Between a robot's elbow and its forearm tube sits a hollow corner piece that turns the line of the arm by 90°. Datum: the elbow's output axis, at the rim of its coupling.

- Elbow coupling: a cup with its rim at height 0, 112 mm outside and 114 mm over its rubber band, 102 mm bore, 12.3 mm deep. Eight M4 clearance holes, 5.35 mm from the rim, and a slot for a 4 mm dowel between two of them, on the side toward the forearm tube.
- Forearm tube: square to that axis, its centre line 47 mm up and its rim 62 mm out. 84 mm outside at the rim and 86 mm over its rubber band, 74 mm bore, 13 mm deep. Eight M4 clearance holes, 5.85 mm from the rim, and a slot for a 4 mm dowel between two of them, on the side away from the elbow.
- Four leads, up to 2.5 mm thick, pass from one to the other without a sharp edge.
- Load: 310 N m at either end when a brake stops the arm.
- Painted surroundings, wood dust.
- 40 a year.

The piece is a tight hollow bend that shrinks from 114 to 86 mm within a quarter turn. Milling can't reach round the inside, and welded tube would distort. Sand casting in A356 with one core makes the hollow directly, and a pattern is affordable at 40 a year.

Round sections fan about the throat of the bend. Walls are 5 to 8 mm in the middle and grow to 13 mm (12.5 mm once bored) at both ends, where the couplings need a shoulder. At the 93 mm section, the bend's weakest, a stop would give 310,000 / 31,200 = 10 MPa in a straight tube. But the throat's radius is only 4.5 mm there, which draws the neutral axis to 20.3 mm from the throat, 24.5 mm off the centroid of the 1,512 mm² section. As a curved beam, the throat bears 310,000 × 20.3 / (1,512 × 24.5 × 4.5) = 38 MPa, under half of the 80 MPa or so at which A356 yields even as cast.

Both ends are then machined as spigots, 101.9 and 73.9 mm across and 12 mm long, with 0.1 mm of play in their cups. Each has eight radial M4 threads and a reamed hole for the dowel that sets its angle. The smaller circle is loaded most: 4 × 310 / (8 × 0.074) = 2.1 kN in shear on the worst screw.

The leads' way is kept free of sharp edges. The spigots' bores, 89 and 61 mm, are 1 mm wider than the ends of the cast hollow, and would meet it in a square step of 0.5 mm if they stopped at the shoulders. So each bore runs on until it comes out in the hollow, which widens there. The blunt ridge that is left follows the cast wall, so it is rounded by 1 mm by hand after machining. Both mouths, which would end in square edges, are rounded by 1 mm too. The eight threads and the dowel's hole in each spigot break through into its bore, and their inner edges are broken by 0.3 mm.

CAD program (CadQuery, mm):

```python
"""Forearm root."""

import math
import cadquery as cq

SPIGOT_SLIP = 0.1
LEAD = 0.5
KEY_PIN = 4
UPPER_OFFSET = 181
FORE_OFFSET = 50
ELBOW_OUTPUT = (102, 88, 11)  # seat, bore, band
ROOT_PORT = (74, 60, 12)
LENGTH, SCREW, COUNT = 12, 4, 8  # of both couplings
ELBOW_CENTRE = 70  # height of the side port's axis
ELBOW_GAP = 3  # width of the dark sealing ring
ROOT_REACH, ROOT_RISE = 62, UPPER_OFFSET - FORE_OFFSET - ELBOW_CENTRE - ELBOW_GAP - ELBOW_OUTPUT[2]
# angle, gap, diameter, wall at the throat, wall at the back
ROOT_ROWS = [(0, 5, 114, 13, 13), (15, 5, 113, 8, 7), (30, 5, 108, 6, 5), (45, 5, 100, 6, 5), (60, 4.5, 93, 6, 5), (75, 4, 88, 8, 7), (90, 4, 86, 13, 13)]
RUN_ON, MOUTH, HOLE_BREAK = 8, 1, 0.3  # for the leads: how far the bores are cut past the shoulders, the radius of their mouths, and the break on the holes' inner edges
UP = (0, 0, 1)
DOWN = (0, 0, -1)


def spaced(count):
    """Even angles that straddle the x axis."""
    return [(k + 0.5) * 360 / count for k in range(count)]


def root_ends():
    """The forearm root's two couplings, each with the plane of its shoulder."""
    return (
        (ELBOW_OUTPUT, cq.Plane(origin=(0, 0, 0), xDir=(1, 0, 0), normal=DOWN)),
        (ROOT_PORT, cq.Plane(origin=(ROOT_REACH, 0, ROOT_RISE), xDir=UP, normal=(1, 0, 0))),
    )


def root_body(hollow):
    sections = []
    for angle, gap, d, throat, back in ROOT_ROWS:
        c, s = math.cos(math.radians(angle)), math.sin(math.radians(angle))
        near, far = gap + hollow * throat, gap + d - hollow * back
        plane = cq.Plane(origin=(ROOT_REACH, 0, 0), xDir=(c, 0, -s), normal=(s, 0, c))
        sections.append(cq.Workplane(plane).moveTo(-(near + far) / 2, 0).circle((far - near) / 2).val())
    return cq.Workplane(obj=cq.Solid.makeLoft(sections))


def bore_radius(bore):
    return bore / 2 + 0.5


def spigot(seat, bore):
    """A coupling's spigot, standing on the XY plane."""
    return (
        cq.Workplane("XY")
        .circle((seat - SPIGOT_SLIP) / 2)
        .circle(bore_radius(bore))
        .extrude(LENGTH)
        .faces(">Z").edges(cq.selectors.RadiusNthSelector(1)).chamfer(LEAD)
        .faces(">Z").edges(cq.selectors.RadiusNthSelector(0)).fillet(MOUTH)
    )


def spigot_hole(seat, bore, d):
    """The cutter for a hole along x through a spigot's wall, with a small countersink where it comes out into the bore."""
    inner = bore_radius(bore)
    return (
        cq.Workplane("XZ")
        .polyline([
            (seat / 2, 0),
            (seat / 2, d / 2),
            (inner + HOLE_BREAK, d / 2),
            (inner - 0.2, d / 2 + HOLE_BREAK + 0.2),
            (inner - 0.2, 0),
        ])
        .close()
        .revolve(360, (0, 0, 0), (1, 0, 0))
        .rotate((0, 0, 0), (1, 0, 0), 45)
    )


part = root_body(False).cut(root_body(True))

for (seat, bore, band), shoulder in root_ends():
    # The bore runs on into the widening hollow, so that no step is left; the blunt ridge there is rounded by hand
    run_on = cq.Workplane(shoulder).workplane(offset=-RUN_ON).circle(bore_radius(bore)).extrude(RUN_ON + 1)
    part = part.cut(run_on).union(cq.Workplane(obj=spigot(seat, bore).val().moved(shoulder.location)))

for (seat, bore, band), shoulder in root_ends():
    # The dowel lies on the x axis, between two screws
    holes = [(SCREW, angle, band / 2 - 0.15) for angle in spaced(COUNT)] + [(KEY_PIN, 0, band / 2)]
    for d, angle, z in holes:
        spot = shoulder.location * cq.Location((0, 0, z), (0, 0, 1), angle)
        part = part.cut(cq.Workplane(obj=spigot_hole(seat, bore, d).val().moved(spot)))

result = part
```
